A toy's boom folds at a hinge, which also carries a pulley on either side. One pin serves all of it. Distances are from the boom's middle plane and hold for both sides.

- Lower boom ear: 9.5 to 10.0 mm. Upper boom ear: 10.1 to 10.6 mm. Pulley: 10.7 to 16.1 mm. All have 2.7 mm holes and must turn freely.
- Outside each pulley sits a hook of 0.8 mm wire, with an eye of 1.6 mm bore and 3.2 mm outside. It keeps the pulley on, and must itself be held fast without squeezing the pulley.
- The hinge carries about 8 N, shared by the two sides. Each pulley is pulled with up to 2 N.
- Pulleys and hooks are added from both sides, after the pin has been put through the ears.
- 30,000 pieces a year.

Some parts must turn and others must be clamped, so the pin is stepped. The shank is 2.5 mm thick and runs to shoulders at 16.2 mm on either side, which leaves each pulley 0.2 mm of end play. Outside the shoulders, necks of 1.5 mm take the hooks' eyes. The ends are rolled over against the eyes, which clamps them to the shoulders and not to the pulleys.

Since parts go on from both sides, neither end can have a ready-made head. Both have a hollow tail, which rolls over under a light blow to a rim of 2.25 mm. The pin is headed from C10C wire, tumbled and nickel plated. Strength is no concern: a pulley pulling 2 N, 3 mm outside the upper ear, bends the shank with about 4 MPa.

CAD program (CadQuery, mm):

```python
"""Joint pin."""

import cadquery as cq

SHEET = 0.5
PLAY = 0.1
JOINT_Y = 10
JOINT_PIN = 2.5
PULLEY_W = 5.4
GUARD_WIRE = 0.8
LINK_TAIL = 1.5
PULLEY_Y = JOINT_Y + SHEET + 2 * PLAY
SHOULDER_Y = PULLEY_Y + PULLEY_W + PLAY


def hollow_end(body, z, d, closed):
    """A semi-tubular tail under z. It rolls over under a light blow, so that the shank neither swells nor bows."""
    end = z - (0.2 if closed else 0.6) * d
    tail = cq.Workplane("XY", origin=(0, 0, end)).circle(0.75 * d if closed else d / 2).extrude(z - end)
    if closed:
        tail = tail.faces("<Z").edges().fillet(0.18 * d)
    bore = (
        cq.Workplane("XZ")
        .polyline([(0, z + 0.3 * d), (0.35 * d, z + 0.2 * d), (0.35 * d, end), (0, end)])
        .close()
        .revolve(360, (0, 0, 0), (0, 1, 0))
    )
    return body.union(tail).cut(bore)


closed = True

# ears and pulleys turn on it; the wire hooks are riveted against its shoulders
pin = (
    cq.Workplane("XY", origin=(0, 0, -SHOULDER_Y - GUARD_WIRE))
    .circle(LINK_TAIL / 2)
    .extrude(GUARD_WIRE)
    .faces(">Z")
    .workplane()
    .circle(JOINT_PIN / 2)
    .extrude(SHOULDER_Y)
)
pin = hollow_end(pin, -SHOULDER_Y - GUARD_WIRE, LINK_TAIL, closed)
pin = pin.mirror("XY", union=True)

result = pin
```
